Design the lid that closes the battery opening in a robot's rear connector plate, and that brings batteries and circuit board out with it. Coordinates are across from the robot's centre plane and up from the floor, seen from inside, in mm.

- The opening is 152 by 37, centred at (20, 45). A gasket of solid NBR rubber, 1.2 mm thick and pressed to 1 mm, lies between lid and plate.
- Four M4 threads in the plate, at 33 and 57 up, and at −62 and 102 across.
- The board stands on 5 mm spacers, held by M3 × 10 screws at −49.5 and 5.5 across, 32.5 and 57.5 up. The board is 1.6 thick.
- The battery strap, 1.5 thick, is held by M4 × 6 screws at (17, 45) and (89, 45).
- Sockets and screw heads outside leave room from −76 to 112 across and from 21.5 to 68.5 up.
- Dust and spatter outside. 1,500 a year.

Everything inside hangs on this lid, so it has to be stiff enough to press a gasket and thick enough to hold threads. A flat 5 mm plate of mild steel holds the threads. It is cut by laser, tapped and zinc plated.

It is not stiff enough for this gasket. To press solid NBR by 0.2 mm takes about 0.6 MPa, which is 4.8 N/mm on the two 4 mm edges together. Over the 164 mm between the screws that would bow the lid by 5 × 4.8 × 164⁴ / (384 × 210,000 × 469) = 0.46 mm, so the middle of the long edges is hardly pressed and dust can get in. The gasket's designer is therefore asked for soft closed-cell sponge rubber instead, 2 mm thick and pressed to 1 mm. That takes about 0.1 MPa, and the lid then bows by less than 0.1 mm. On the gasket's 2,300 mm² it is less than 60 N for each lid screw, so a tightened M4 would crush the sponge flat. So the same designer is asked for a steel ring round each of the four screws, in a hole in the gasket, as a stop: 8 mm across, 1 mm thick and with a bore of 4.3 mm. In the 12 mm ends of the gasket that leaves 2 mm of sponge on either side of a ring. The lid lies flat on the rings, 1 mm off the plate, and needs no change of shape for them.

The outline is 176 by 45 mm with 4 mm corners. That overlaps the opening by 12 mm at the ends, where the four screws go, and by 4 mm along the top and bottom, where the neighbours leave only 1 mm more.

The board screws reach 10 − 6.6 = 3.4 mm into the lid and the strap screws 6 − 1.5 = 4.5 mm. Both end inside the 5 mm, so no tip stands out on the weather side, though the tapped holes go right through. No nuts are needed. The four lid screws pass 4.5 mm holes.

The model, in build123d:

```python
"""Battery hatch."""

import math
from collections import namedtuple
from build123d import *

Screws = namedtuple("Screws", "side level points m length grip sink", defaults=[0])  # level: the tapped face; grip: from there to the heads


def ring(d, count, at=(0, 0), start=0):
    return [(at[0] + d / 2 * math.cos(a), at[1] + d / 2 * math.sin(a)) for a in (math.radians(start + 360 * k / count) for k in range(count))]


def grid(us, vs):
    return [(u, v) for u in us for v in vs]


def oblong(u0, u1, v0, v1, r):
    return [(u0 + r, v0 + r, r), (u1 - r, v0 + r, r), (u1 - r, v1 - r, r), (u0 + r, v1 - r, r)]


def about(at, width, height, r):
    return oblong(at[0] - width / 2, at[0] + width / 2, at[1] - height / 2, at[1] + height / 2, r)


CENTRE = (0, 0)
CLEARANCE = {3: 3.4, 4: 4.5, 5: 5.5, 6: 6.6, 8: 9, 10: 11}
STRAP_THICK = 1.5
BOX_REAR = -246
PLATE_THICK = 5
GASKET_THICK = 1
PLATE_INSIDE = BOX_REAR - GASKET_THICK
PLATE_OUTSIDE = PLATE_INSIDE - PLATE_THICK
HATCH_AT = (20, 45)
HATCH_OUTLINE = about(HATCH_AT, 176, 45, 4)
HATCH_INSIDE = PLATE_OUTSIDE - GASKET_THICK  # steel rings in the sponge gasket keep this gap at the lid's screws
HATCH_SCREWS = Screws("-X", PLATE_OUTSIDE, [(HATCH_AT[0] + u, HATCH_AT[1] + v) for u, v in grid((-82, 82), (-12, 12))], 4, 10, PLATE_THICK + GASKET_THICK)
BOARD_AT, BOARD_SIZE, BOARD_HOLES, SPACER = (-22, HATCH_AT[1]), (64, 34, 1.6), grid((-27.5, 27.5), (-12.5, 12.5)), 5
BOARD_SCREWS = Screws("+X", HATCH_INSIDE, [(BOARD_AT[0] + u, BOARD_AT[1] + v) for u, v in BOARD_HOLES], 3, 10, SPACER + BOARD_SIZE[2])
BATTERY_AT = (53, HATCH_AT[1])
HOLDER_PITCH = 72
HOLDER_SCREWS = Screws("+X", HATCH_INSIDE, ring(HOLDER_PITCH, 2, BATTERY_AT), 4, 6, STRAP_THICK)


def tangents(circles):
    """The straight run from each circle to the next: its start, its end and its heading."""
    runs = []
    for (u0, v0, r0), (u1, v1, r1) in zip(circles, circles[1:] + circles[:1]):
        heading = math.atan2(v1 - v0, u1 - u0) - math.asin((r1 - r0) / math.hypot(u1 - u0, v1 - v0))
        out = Vector(math.sin(heading), -math.cos(heading))
        runs.append((Vector(u0, v0) + out * r0, Vector(u1, v1) + out * r1, heading))
    return runs


def outline(circles, inset=0):
    circles = [(u, v, r - inset) for u, v, r in circles]
    if len(circles) == 1:
        return Face(Wire.make_circle(circles[0][2], Plane((*circles[0][:2], 0))))
    runs, edges = tangents(circles), []
    for (u, v, r), before, after in zip(circles, runs[-1:] + runs[:-1], runs):
        if r:
            way = math.copysign(1, r)
            middle = before[2] + way * (way * (after[2] - before[2]) % math.tau) / 2
            edges.append(Edge.make_three_point_arc(before[1], (u + r * math.sin(middle), v - r * math.cos(middle)), after[0]))
        edges.append(Edge.make_line(after[0], after[1]))
    return Face(Wire(edges))


def holes(points, d, centre=CENTRE):
    with Locations(*[(u - centre[0], v - centre[1]) for u, v in points]):
        Hole(d / 2)


with BuildPart() as hatch:
    extrude(outline(HATCH_OUTLINE), PLATE_THICK)
    holes(HATCH_SCREWS.points, CLEARANCE[HATCH_SCREWS.m])
    for screws in (BOARD_SCREWS, HOLDER_SCREWS):
        holes(screws.points, screws.m)

result = hatch.part
```
